On a pool robot, water drag leans a handle back about a cross pivot, and this piece, fixed to the pivot's inner end, lets a turning water diverter pass only when the handle stands up. From the pivot's axis and the robot's middle plane, the 9 mm journal has level flats 6.4 mm apart from 71 mm to a shoulder at 76.5 mm and takes a 3.5 mm screw; a steel weight, 20 mm across, 34 mm long and bored 10 mm, belongs 42 mm below the axis, from 77.3 mm outward. The diverter's 3 mm pin crosses at pivot height from front to back, its tip at 64.5 mm, and a tooth 2.4 mm thick trails it through 15° of the turn, from 56 mm out to 64.2 mm: the pin must lean the handle about 20°, then rest without turning it, and go free as the handle rises past 15°; folding by hand can press 37 N on the piece, which must stay beyond 52 mm, works under water and is needed 100,000 times a year.

The pin slides on this piece, so I choose acetal, injection moulded. A 3 mm plate joins everything, with a keyed hub for the journal's flats.

In front, a round cam of 10.5 mm radius stands 18.2 mm from the pivot and 18° above its level. With the handle near upright, the pin wedges under it and lifts it by about 23°, and the tooth keeps it up until the pin is nearly at the pallet. Behind, the pallet is an arc about the pivot, from 12 to 14.5 mm radius, so the pin's push passes through the axis and can't turn the handle. Its lower end is placed so that at 15° it is only 0.8 mm above the pin's centre, and the pin slips out.

Both reach in to 53 mm, which gives the pin some 10 mm of overlap on the pallet. The cam is hollow, with a wall of about 2 mm. The pallet's root is the weak place: 37 × 20.5 / (11.3 × 3.1² / 6) = 42 MPa, to be tested. A hollow 9.8 mm spigot carries the weight.

The part in CadQuery (millimetres):

```python
"""Rocker."""

import math
import cadquery as cq

WALL = 2.5
JOURNAL_D = 9
ROCKER_Y = (73.5, 76.5)
PALLET_Y, EXIT_PALLET_R, EXIT_PALLET = 53, (12, 14.5), (115, 161)  # from +X toward +Z
CAM_AT, CAM_R = (18.2, 18), 10.5  # the entry pallet is a round cam: its distance and angle from the pivot
WEIGHT_L = 34
WEIGHT_BORE = 10
WEIGHT_ARM = 42
WEIGHT_Y, WEIGHT_SEAT = 77.3, (13, 17)  # it seats on a ring, clear of its spigot's rounded root
LARGE = (3.5, 2.8, 3.9, 7.6)
THIN_ROUND = 1.2
RIB_ROUND = 0.75


def slope(degrees):
    return math.tan(math.radians(degrees))


def polar(r, degrees):
    return r * math.cos(math.radians(degrees)), r * math.sin(math.radians(degrees))


def rod(d, start, end, draft=0):
    """A round peg of diameter d at start that narrows toward end."""
    start = cq.Vector(*start)
    way = cq.Vector(*end) - start
    h = way.Length
    if draft:
        solid = cq.Solid.makeCone(d / 2, d / 2 - h * slope(draft), h, start, way)
    else:
        solid = cq.Solid.makeCylinder(d / 2, h, start, way)
    return cq.Workplane(obj=solid)


KEY_Y, KEY_FLATS = ROCKER_Y[0] - 2.5, 6.4


def exit_pallet():
    """An arc about the pivot, on which the diverter's pin rests without turning the handle."""
    start, end = EXIT_PALLET
    middle = (start + end) / 2

    def section(y, shrink):
        r0, r1, d = EXIT_PALLET_R[0] + shrink, EXIT_PALLET_R[1] - shrink, math.degrees(shrink / EXIT_PALLET_R[0])
        return (
            cq.Workplane("XZ", origin=(0, y, 0))
            .moveTo(*polar(r0, start + d))
            .threePointArc(polar(r0, middle), polar(r0, end - d))
            .lineTo(*polar(r1, end - d))
            .threePointArc(polar(r1, middle), polar(r1, start + d))
            .close()
            .val()
        )

    return cq.Workplane(obj=cq.Solid.makeLoft([section(ROCKER_Y[0] + 1, -0.3), section(PALLET_Y, 0)], True))


def make_rocker():
    """About the pivot, with X forward, Y outward from the middle plane and Z up.
    The diverter's pin wedges under the cam, leans the handle back by 23 degrees and drops on to the exit pallet.
    Drag keeps it there from 0.12 m/s on; when the handle comes up past about 15 degrees, the pin goes free."""
    (y0, y1), tip, (x, z) = ROCKER_Y, WEIGHT_Y + WEIGHT_L - 0.5, polar(*CAM_AT)
    rocker = (
        cq.Workplane("XZ", origin=(0, y0, 0))
        .circle(EXIT_PALLET_R[1] + 1.5)
        .extrude(y0 - y1)
        .moveTo(x, z)
        .circle(CAM_R + 0.3)
        .extrude(y0 - y1)
        .moveTo(0, -WEIGHT_ARM)
        .circle(9)
        .extrude(y0 - y1)
        .polyline([(-9, -WEIGHT_ARM), (9, -WEIGHT_ARM), (13, 0), (-13, 0)])
        .close()
        .extrude(y0 - y1)
    )
    cam = rod(2 * CAM_R, (x, PALLET_Y, z), (x, y0, z), -0.6).cut(
        rod(2 * CAM_R - 3.6, (x, PALLET_Y, z), (x, y0, z), 0.6)
    )
    rocker = (
        rocker.union(exit_pallet())
        .union(cam)
        .union(rod(12.6, (0, y0, 0), (0, KEY_Y - WALL, 0), 1))
        .union(rod(WEIGHT_BORE - 0.2, (0, y1, -WEIGHT_ARM), (0, tip, -WEIGHT_ARM), 0.55))
    )
    rocker = rocker.faces(cq.selectors.NearestToPointSelector((x, y0, z))).edges().fillet(THIN_ROUND)  # in the cam
    roots = cq.selectors.BoxSelector(
        (-15.5, y0 - 0.1, -7), (7, y0 + 0.1, 15.5), boundingbox=True
    ) + cq.selectors.BoxSelector(
        (-6, y1 - 0.1, -WEIGHT_ARM - 6), (6, y1 + 0.1, -WEIGHT_ARM + 6), boundingbox=True
    )
    rocker = rocker.edges(roots).fillet(RIB_ROUND)  # hub, pallet and spigot

    # the weight's seat
    bore, outside = WEIGHT_SEAT
    seat = (
        cq.Workplane("XZ", origin=(0, y1, -WEIGHT_ARM))
        .circle(outside / 2)
        .circle(bore / 2)
        .extrude(y1 - WEIGHT_Y)
    )
    key = rod(JOURNAL_D + 0.2, (0, KEY_Y, 0), (0, y1, 0)).intersect(
        cq.Workplane("XY", origin=(0, 75, 0)).box(18, 30, KEY_FLATS + 0.2)
    )
    return (
        rocker.union(seat)
        .cut(key)
        .cut(rod(LARGE[2], (0, 60, 0), (0, y1, 0)))
        .cut(rod(5, (0, y0, -WEIGHT_ARM), (0, tip - 13, -WEIGHT_ARM), 0.6))
        .cut(rod(LARGE[1] + 0.1, (0, tip, -WEIGHT_ARM), (0, tip - 14, -WEIGHT_ARM), 0.6))
    )


result = make_rocker()
```
